This housing carries the geared drive of a robot vacuum's brush roller. Datum: roller axis; x ahead, y up, z outward from the brush deck's side wall.

- Motor, 85 g, behind z = 0 at (49.0, 15.6): 10 mm boss, two M2.5 holes 8 above and below its shaft.
- First gear on a 2 mm pin at (31.7, 15.6): tip radius 14.6, z 2.1 to 4.6; a 4.4 mm recess in its underside reaches z 3.5.
- Idler on a 2 mm pin at (15.2, 12.7): tip radius 13.6, z 4.9 to 7.9.
- Socket gear on the datum axis: tip radius 7.4, z 4.9 to 7.9; 11 mm journal below.
- Lid at z 8.3, holding the pins' far ends, a ball bearing for the socket gear's upper end, and the pivot pin at (58.5, -4) on which this end of the deck swings; 2.2 screws at (-3.5, 12), (23.5, 31), (58.2, 15.6).
- Deck screws, 2.2, at (-18, 19), (-26.5, 1.5).

A guard lies 12 below the axis. Roller torque peaks at 0.17 N m. Hair and dust outside, grease inside. 150,000 yearly.

What matters here is holding three gear centres and a motor in line under load. At 0.17 N m the socket gear's teeth, at 6.6 mm radius, see 26 N. The idler takes that on both sides, so its pin carries about 50 N.

Glass-filled PA6 is stiff enough and takes thread-forming screws; injection moulding puts every seat into one piece. The floor is 1.8 mm and the wall 1.9 at its foot, which follows the gears with about 0.6 mm of air.

The pins press into blind holes, so no grease leaks past them. A boss up to z 4.8 gives the idler's pin 3.9 mm of grip. The first gear sits too low for that, so its boss reaches up into the gear's recess and grips 2.5 mm.

The journal runs in a plain bore with about 0.1 mm of play a side. A ring-shaped relief in the floor clears the gate mark on the first gear. A flat plate extends behind the gears to the two deck screws. Everything opens along z, so the mould needs no slide.

CAD program (CadQuery, mm):

```python
"""Roller gear case."""

import cadquery as cq
from math import acos, atan2, cos, degrees, dist, radians, sin, tan

THIN = 1.8  # floor, and the plate to the deck screws
DRAFT = 0.75
SMALL_FILLET = 0.9
RELIEF = 0.4  # of a face that a gate's vestige would touch
PIN_TIGHT = 0.02
SMALL_PILOT = 1.75
SMALL_CLEAR = 2.4
STAGES = [(0.5, 12, 57), (0.6, 12, 47), (0.8, 12, 35)]
IDLER_TEETH, SOCKET_TEETH = 44, 22
LAYERS = [(2.1, 4.6), (4.9, 7.9), (8.2, 12.4)]  # over the motor's face: first gear; idler and socket gear; the third is not used in this case
PIN_D, END_PLAY = 2, 0.12
PIN_FLOOR = 0.85
GEAR_GATE = 5.2
FIRST_BOSS = (4, 3.4)  # reaches into the first gear, and bears it
MOTOR_BOSS = 10
MOTOR_HOLES = 8
CASE_R = 17.1
NOSE_R = 12.5
ARM_SHAFTS = [sum(m * (a + b) / 2 for m, a, b in STAGES[:k]) for k in range(4)]
ROLLER_Y = -38.5
ROLLER_Z = 22
DRIVE_DEPTH = 8.3
DRIVE_ANGLES = (40, 10, 0)
DRIVE_MOUNTS, DRIVE_SCREWS = [(-56.5, 41), (-65, 23.5)], [(-42, 34), (-15, 53), (19.7, 37.6)]


def polar(r, angle, at=(0, 0)):
    return (at[0] + r * cos(radians(angle)), at[1] + r * sin(radians(angle)))


def link(a, ra, b, rb, start, end, angle=DRAFT):
    """Two circles and the tangents between them."""
    way, spread = degrees(atan2(b[1] - a[1], b[0] - a[0])), degrees(acos((ra - rb) / dist(a, b)))
    return (
        cq.Workplane("XY", origin=(0, 0, start))
        .moveTo(*polar(ra, way + spread, a))
        .threePointArc(polar(ra, way + 180, a), polar(ra, way - spread, a))
        .lineTo(*polar(rb, way - spread, b))
        .threePointArc(polar(rb, way, b), polar(rb, way + spread, b))
        .close()
        .extrude(end - start, taper=angle)
    )


def cones(d, centres, start, end, angle=DRAFT, turn=0):
    """Drafted discs, which have their size at start and narrow towards end. turn places their seams."""
    height = abs(end - start)
    cone = cq.Solid.makeCone(
        d / 2, d / 2 - height * tan(radians(angle)), height, cq.Vector(0, 0, 0), cq.Vector(0, 0, 1 if end > start else -1)
    ).rotate(cq.Vector(0, 0, 0), cq.Vector(0, 0, 1), turn)
    return cq.Workplane("XY").newObject([cone.moved(cq.Location(cq.Vector(x, y, start))) for x, y in centres])


def holes(d, centres, start, end):
    return cq.Workplane("XY", origin=(0, 0, start)).pushPoints(centres).circle(d / 2).extrude(end - start)


def pilots(d, centres, mouth, end):
    """Cored holes for thread-forming screws."""
    return cones(d, centres, mouth, end, 0.55)


def gate_track(r, shaft, face, way):
    """A ring-shaped relief in which the vestige of a gear's gate runs round."""
    return cq.Workplane("XY", origin=(*shaft, face)).circle(r + 1).circle(r - 1).extrude(way * RELIEF)


def beside(at, step):
    return (at[0] + step[0], at[1] + step[1])


MOTOR_SCREWS, MOTOR_SEAT = [(0, MOTOR_HOLES), (0, -MOTOR_HOLES)], 5.6  # and the flat under their heads


def gear_room(inside, motor):
    """Hollows a gear case. Its floor is rounded into the wall, and stays flat under the heads of the motor's screws."""
    seat = cq.Workplane("XY", origin=(*motor, THIN)).rect(MOTOR_SEAT, 3 * NOSE_R).extrude(1, taper=-DRAFT)
    return inside.faces("<Z").edges().fillet(SMALL_FILLET).union(seat.intersect(inside))


IDLER_AT = polar(STAGES[1][0] * (SOCKET_TEETH + IDLER_TEETH) / 2, DRIVE_ANGLES[0])
FIRST_AT = polar(STAGES[1][0] * (STAGES[1][1] + IDLER_TEETH) / 2, DRIVE_ANGLES[1], IDLER_AT)
MOTOR_AT = polar(ARM_SHAFTS[1], DRIVE_ANGLES[2], FIRST_AT)
SOCKET_D = 11


def on_drive(*points):
    return [(y - ROLLER_Y, z - ROLLER_Z) for y, z in points]


def drive_body(start, inset=0, angle=DRAFT):
    return (
        link((0, 0), 10 - inset, IDLER_AT, 16.1 - inset, start, DRIVE_DEPTH, angle)
        .union(link(IDLER_AT, 16.1 - inset, FIRST_AT, CASE_R - inset, start, DRIVE_DEPTH, angle))
        .union(link(FIRST_AT, CASE_R - inset, MOTOR_AT, NOSE_R - inset, start, DRIVE_DEPTH, angle))
    )


mounts, screws, motor_screws = on_drive(*DRIVE_MOUNTS), on_drive(*DRIVE_SCREWS), [beside(MOTOR_AT, step) for step in MOTOR_SCREWS]

plate = (
    link(mounts[0], 3.2, (0, 3), 7, 0, THIN)
    .union(link(mounts[1], 3.2, (0, 3), 5, 0, THIN))
    .union(link(mounts[0], 2.5, mounts[1], 2.5, 0, THIN))
)
# the seams of the screws' posts are turned into the wall
inside = drive_body(THIN, 1.9, -DRAFT).cut(cones(4.4, screws, THIN, DRIVE_DEPTH, turn=40))

case = (
    drive_body(0)
    .union(cones(5.6, screws[:2], 0, DRIVE_DEPTH))
    .union(plate)
    .cut(gear_room(inside, MOTOR_AT))
    .union(cones(3.8, [IDLER_AT], THIN, LAYERS[1][0] - END_PLAY))
    .union(cones(SOCKET_D + 3, [(0, 0)], THIN, LAYERS[1][0] - END_PLAY))
    .union(cones(FIRST_BOSS[0], [FIRST_AT], THIN, FIRST_BOSS[1]))
    .cut(gate_track(GEAR_GATE, FIRST_AT, THIN, -1))
    .cut(cones(SOCKET_D + 0.3, [(0, 0)], DRIVE_DEPTH, 0, 0.55))
    .cut(holes(PIN_D - PIN_TIGHT, [IDLER_AT, FIRST_AT], PIN_FLOOR, DRIVE_DEPTH))
    .cut(holes(MOTOR_BOSS + 0.1, [MOTOR_AT], 0, THIN))
    .cut(holes(2.7, motor_screws, 0, THIN))
    .cut(holes(SMALL_CLEAR, mounts, 0, THIN))
    .cut(pilots(SMALL_PILOT, screws, DRIVE_DEPTH, 1.5))
)

result = case
```
